A robot gripper's finger hangs on this link, which a driven knuckle swings. Datum: x runs from the knuckle's pin, at 0, to the finger's pin, at 47.5 mm; pins lie along z.
- Knuckle: 14 mm wide, reaches 5.5 mm past its pin, and extends toward +y; its flat side lies at x = 5.5
- Finger: 18 mm wide, eye radius 5 mm
- Both turn on Ø5 × 28 pins, which this link must hold
- In normal grip the link bears against the knuckle's flat side with up to 2.7 N m; the other way it must give by 40°
- A return spring's 1 mm leg lies along x at y = 3.25, z = -2.36, and ends at x = 16
- Up to 510 N at the finger's pin
- Rough handling
- 4,000 a year

Two wide neighbours on cross pins suggest a fork at each end of a solid web. I mill it from 6061-T6 bar, 27 mm wide, and anodise it black.

The slots are 14.4 and 18.4 mm, so each neighbour has 0.2 mm of play per side. The thinner cheeks, at the finger, are 4.3 mm. Half of 510 N on a 5 × 4.3 mm bearing area gives 12 MPa, which is low. The pins press into holes of 4.98 mm.

For the stop, a horn rises beside the knuckle and holds a 3 mm cross pin at x = 7, y = 9. Its edge meets the knuckle at x = 5.5. With 9 mm of lever, 2.7 N m becomes 300 N. Nothing blocks the other direction, so the finger can curl.

The spring's leg enters a 1.2 mm hole, 5 mm deep, in the web at x = 12. A 3.4 mm hole crosses the cheeks at x = 9.

The model, in FreeCAD:

```python
"""Outer link."""

import math

import FreeCAD as App
import Part
from FreeCAD import Vector

TIGHT = 0.02
CLEAR = {2.5: 2.9, 3: 3.4, 4: 4.5, 5: 5.5, 6: 6.6}
SIDE_PLAY = 0.2
OUTER_LINK = 47.5
EYE_R = 5.5
TIP_EYE_R = 5
PIN = 5
KNUCKLE_WIDTH = 14
FINGER_WIDTH = 18
LINK_WIDTH = 27
FORK_CORNER = 2.6
KNUCKLE_FORK = 12
FINGER_FORK = 10
LOCK_HOLE_AT = (9, 0)
STOP_PIN = 3
STOP_AT = (7, 9)
SPRING_R = 3.25
SPRING_PITCH = 1.05
SPRING_TURNS = 4.5
SPRING_HOLE = (1.2, 5)
SPRING_WIDTH = SPRING_PITCH * SPRING_TURNS


def outline(corners, z=0):
    """A face through corners (x, y, size) at height z. The size rounds that corner."""
    points = [Vector(x, y, z) for x, y, size in corners]
    arcs = []
    for i, (x, y, size) in enumerate(corners):
        corner = points[i]
        back = (points[i - 1] - corner).normalize()
        ahead = (points[(i + 1) % len(points)] - corner).normalize()
        half = back.getAngle(ahead) / 2
        inward = (back + ahead).normalize()
        reach = size / math.tan(half)
        middle = corner + inward * (size / math.sin(half) - size)
        arcs.append(Part.Arc(corner + back * reach, middle, corner + ahead * reach))
    edges = []
    for i, arc in enumerate(arcs):
        edges.append(Part.LineSegment(arcs[i - 1].EndPoint, arc.StartPoint).toShape())
        edges.append(arc.toShape())
    return Part.Face(Part.Wire(edges))


def holes(piece, spots, d, z0, z1):
    """Cuts holes along z into the piece."""
    for x, y in spots:
        piece = piece.cut(Part.makeCylinder(d / 2, abs(z1 - z0), Vector(x, y, min(z0, z1))))
    return piece


def cut_fork(piece, start, end, width):
    """Cuts a slot across a link, from x = start to x = end."""
    slot = Part.makeBox(end - start, 40, width, Vector(start, -20, -width / 2))
    corners = [e for e in slot.Edges if e.BoundBox.YLength > 39]
    return piece.cut(slot.makeFillet(FORK_CORNER, corners))


SPRING_SEAT = Vector(KNUCKLE_FORK, SPRING_R, -SPRING_WIDTH / 2)

(u, v), end, r = STOP_AT, OUTER_LINK + TIP_EYE_R, TIP_EYE_R
piece = outline([(-EYE_R, -EYE_R, r), (end, -r, r - 0.2), (end, r, r - 0.2), (u + 5, EYE_R, 3.2), (u + 2.6, v + 3, 2.6), (u - 2.5, v + 3, 3), (-EYE_R, 2.5, r)],
                -LINK_WIDTH / 2).extrude(Vector(0, 0, LINK_WIDTH))
piece = cut_fork(piece, -10, KNUCKLE_FORK, KNUCKLE_WIDTH + 2 * SIDE_PLAY)
piece = cut_fork(piece, OUTER_LINK - FINGER_FORK, OUTER_LINK + 10, FINGER_WIDTH + 2 * SIDE_PLAY)
piece = holes(piece, [(0, 0), (OUTER_LINK, 0)], PIN - TIGHT, -LINK_WIDTH, LINK_WIDTH)
piece = holes(piece, [STOP_AT], STOP_PIN - TIGHT, -LINK_WIDTH, LINK_WIDTH)
piece = holes(piece, [LOCK_HOLE_AT], CLEAR[3], -LINK_WIDTH, LINK_WIDTH)
d, depth = SPRING_HOLE
piece = piece.cut(Part.makeCylinder(d / 2, depth + 0.1, SPRING_SEAT - Vector(0.1, 0, 0), Vector(1, 0, 0)))

result = piece
Part.show(result)
```
